Seen from behind, a salon chair's padded back shows its plywood board and the stapled edge of its cover, and this part closes it off against hair and splashes, 600 times a year. Heights are from the pad's lower edge: the pad is 484 mm high and 508 mm wide, narrowing above 170 mm to 410 mm near the top, with corners of 40 mm below and 108 mm above; the staples run 25 mm inside its outline, and the cover, 1 mm thick, ends 34 mm inside. A steel hinge plate, 191 mm wide with its side ribs and reaching down past the pad's lower edge, is bolted on over this part, with M8 bolts at 48 and 163 mm, 58 mm either side of the middle, each clamping a washer 24 mm across and 2 mm thick against the board, and a 12 mm detent screw must go in from behind at 389 mm on the centreline.

What shows from behind should match the rest of the upholstery, so I cut the panel flat from leather and glue it on over the turned-in cover.

Its edge lies 12 mm inside the pad's outline. That covers the staples by 13 mm and gives a glue band 22 mm wide on the cover, yet keeps the cut edge off the pad's rounded rim, where it would be rubbed loose.

A bolted joint that squeezes soft sheet goes slack as the sheet settles. The panel is therefore 2 mm thick, the same as the washers, and has four 24.5 mm holes in which they lie. The bolts then clamp steel, washer and board, and the panel only fills the space between.

Along the pad's lower edge a full 2 mm is 1 mm too thick for this. The hinge plate crosses the turned-in cover there, and cover and panel would make 3 mm beside washers of 2 mm, so the plate would squeeze leather and the lower bolts could go slack. The panel's face towards the board is therefore skived there to leave 1 mm, from its lower edge up to a height of 35 mm, which is 1 mm past the end of the cover, and 100 mm either side of the middle, which is 4.5 mm past the plate's ribs.

A fifth hole, 15 mm across, lets the detent screw through, so it can be fitted or changed with the panel in place.

The part in FreeCAD (millimetres):

```python
"""Back panel."""

import math
import FreeCAD as App
import Part
from FreeCAD import Vector

PANEL_T = 2
PANEL_IN = 12
FOOT_R = 40
SPACER_HOLE = 24.5
BACK_FOOT, BACK_H, BACK_W, BACK_TOP_W, BACK_WAIST, BACK_R, BACK_ARCH = 27, 484, 508, 410, 170, 108, 10
HINGE_BOLTS = [(x, v) for x in (-58, 58) for v in (75, 190)]
DETENT_NUT = (15, 28)
GUIDE_V = -95
SKIN = 1  # thickness of the turned-in cover
SKIVE_W, SKIVE_TOP = 200, 35  # where the hinge plate crosses that cover

BACK_BOLTS = [(x, v - BACK_FOOT) for x, v in HINGE_BOLTS]
DETENT = (0, BACK_H + GUIDE_V)


def on_circle(centre, radius, angle):
    return Vector(centre[0] + radius * math.cos(angle), centre[1] + radius * math.sin(angle), 0)


def mirrored(point):
    return Vector(-point[0], point[1], 0)


# Side arc, upright at the waist, and the arch across the top of the back
lean = (BACK_W - BACK_TOP_W) / 2
rise = BACK_H - BACK_ARCH - BACK_WAIST
side_r = (lean**2 + rise**2) / (2 * lean)
side_c = (BACK_W / 2 - side_r, BACK_WAIST)
arch_r = ((BACK_TOP_W / 2) ** 2 + BACK_ARCH**2) / (2 * BACK_ARCH)
arch_c = (0, BACK_H - arch_r)

# Top corner, tangent to both arcs
a, b = side_r - BACK_R, arch_r - BACK_R
dx, dy = side_c[0] - arch_c[0], side_c[1] - arch_c[1]
d = math.hypot(dx, dy)
arch_angle = math.atan2(dy, dx) - math.acos((b**2 + d**2 - a**2) / (2 * b * d))
corner_c = on_circle(arch_c, b, arch_angle)
side_angle = math.atan2(corner_c[1] - side_c[1], corner_c[0] - side_c[0])

# Points of the panel's edge, PANEL_IN inside the back's outline
x = BACK_W / 2 - PANEL_IN
foot = Vector(x, PANEL_IN, 0)
waist = Vector(x, BACK_WAIST, 0)
side_mid = on_circle(side_c, side_r - PANEL_IN, side_angle / 2)
side_end = on_circle(side_c, side_r - PANEL_IN, side_angle)
corner_mid = on_circle(corner_c, BACK_R - PANEL_IN, (side_angle + arch_angle) / 2)
arch_end = on_circle(arch_c, arch_r - PANEL_IN, arch_angle)
arch_mid = Vector(0, BACK_H - PANEL_IN, 0)

outline = [
    Part.LineSegment(mirrored(foot), foot),
    Part.LineSegment(foot, waist),
    Part.Arc(waist, side_mid, side_end),
    Part.Arc(side_end, corner_mid, arch_end),
    Part.Arc(arch_end, arch_mid, mirrored(arch_end)),
    Part.Arc(mirrored(arch_end), mirrored(corner_mid), mirrored(side_end)),
    Part.Arc(mirrored(side_end), mirrored(side_mid), mirrored(waist)),
    Part.LineSegment(mirrored(waist), mirrored(foot)),
]
panel = Part.Face(Part.Wire([c.toShape() for c in outline])).extrude(Vector(0, 0, PANEL_T))

foot_edges = [
    e for e in panel.Edges
    if e.BoundBox.ZLength > PANEL_T / 2 and e.BoundBox.YMax < PANEL_IN + 1
]
panel = panel.makeFillet(FOOT_R - PANEL_IN, foot_edges)

holes = [Part.makeCylinder(SPACER_HOLE / 2, PANEL_T + 2, Vector(u, v, -1)) for u, v in BACK_BOLTS]
holes.append(Part.makeCylinder(DETENT_NUT[0] / 2, PANEL_T + 2, Vector(DETENT[0], DETENT[1], -1)))

# Skived on the face towards the board, to make room for the cover
skive = Part.makeBox(SKIVE_W, SKIVE_TOP, PANEL_T, Vector(-SKIVE_W / 2, 0, PANEL_T - SKIN))

result = panel.cut(holes + [skive])
Part.show(result)
```
